This part holds the 5 kg head of an outdoor floodlight to a wall and lets it tilt between two arms; 20,000 are needed a year. Measured from the pivot axis and the head's mid-plane, toothed bosses reach out on each side, their teeth to 127 mm and the flat land inside the teeth to 127.25 mm; over each arm's end sits a dial with a pocket 40.6 mm wide, its floor at 131.5 mm, a 20 mm hub on the axis and two tapered pegs, 6.1 mm at the root, placed 16 mm toward the wall and 11 mm either side of the arm's centre line. The wall has an M12 anchor on the mid-plane and M10 bolts 104 mm to each side, the head's tail sweeps a radius of 91 mm with an 11 mm cable leaving it, and 310 N of wind plus 49 N of weight act 100 mm beyond the axis.

The arms must fit between boss and dial, and the base must carry the moment to the bolts. I bend one S355 strip, 40 × 4 mm, into a U. Its inner faces lie at 127.5 mm, 0.5 mm clear of the teeth and 0.25 mm clear of the land, and its outer faces meet the dial's floor.

The base's outer face is 112 + 2 = 114 mm from the axis, which leaves about 19 mm behind the tail for the cable. The load twists each end of the base with 359 N × 0.212 m / 2 = 38 N m. In 4 mm strip that is 190 MPa of shear against a yield of 205 MPa; 3 mm strip would yield.

The strip is blanked and pierced flat, then bent to 8 mm inside radius. The outer bolt holes end 10 mm short of the bends. The peg holes are reamed to 6 mm, so the pegs wedge before they reach their roots. The hub hole is 20.6 mm. Zinc under powder coat protects the steel outdoors.

The part in CadQuery (millimetres):

```python
"""Bracket. The pivot axis is y; the base lies at x = REACH."""

import cadquery as cq

STRIP_W, STRIP_T, STRIP_Y, BEND_R, REACH = 40, 4, 127.5, 8, 114
BASE_HOLES = [(0, 13), (-104, 11), (104, 11)]  # for an M12 anchor and two M10 with large washers
DIAL_Y = 140
HUB_D = 20
PLAY = 0.6
KEYS = [(16, -11), (16, 11)]
KEY_D = 6

outer = (
    cq.Workplane("XY")
    .box(2 * REACH, 2 * (STRIP_Y + STRIP_T), STRIP_W)
    .edges("|Z")
    .fillet(BEND_R + STRIP_T)
)
inner = (
    cq.Workplane("XY")
    .box(2 * (REACH - STRIP_T), 2 * STRIP_Y, STRIP_W)
    .edges("|Z")
    .fillet(BEND_R)
)
side = (
    cq.Workplane("XZ")
    .moveTo(REACH, 0)
    .slot2D(2 * REACH + STRIP_W, STRIP_W)
    .moveTo(0, 0)
    .circle((HUB_D + PLAY) / 2)
    .pushPoints(KEYS)
    .circle(KEY_D / 2)
    .extrude(DIAL_Y, both=True)
)
bracket = outer.cut(inner).intersect(side)

for y, d in BASE_HOLES:
    bracket = bracket.cut(
        cq.Workplane("YZ", origin=(REACH, y, 0)).circle(d / 2).extrude(-(STRIP_T + 1))
    )

result = bracket
```
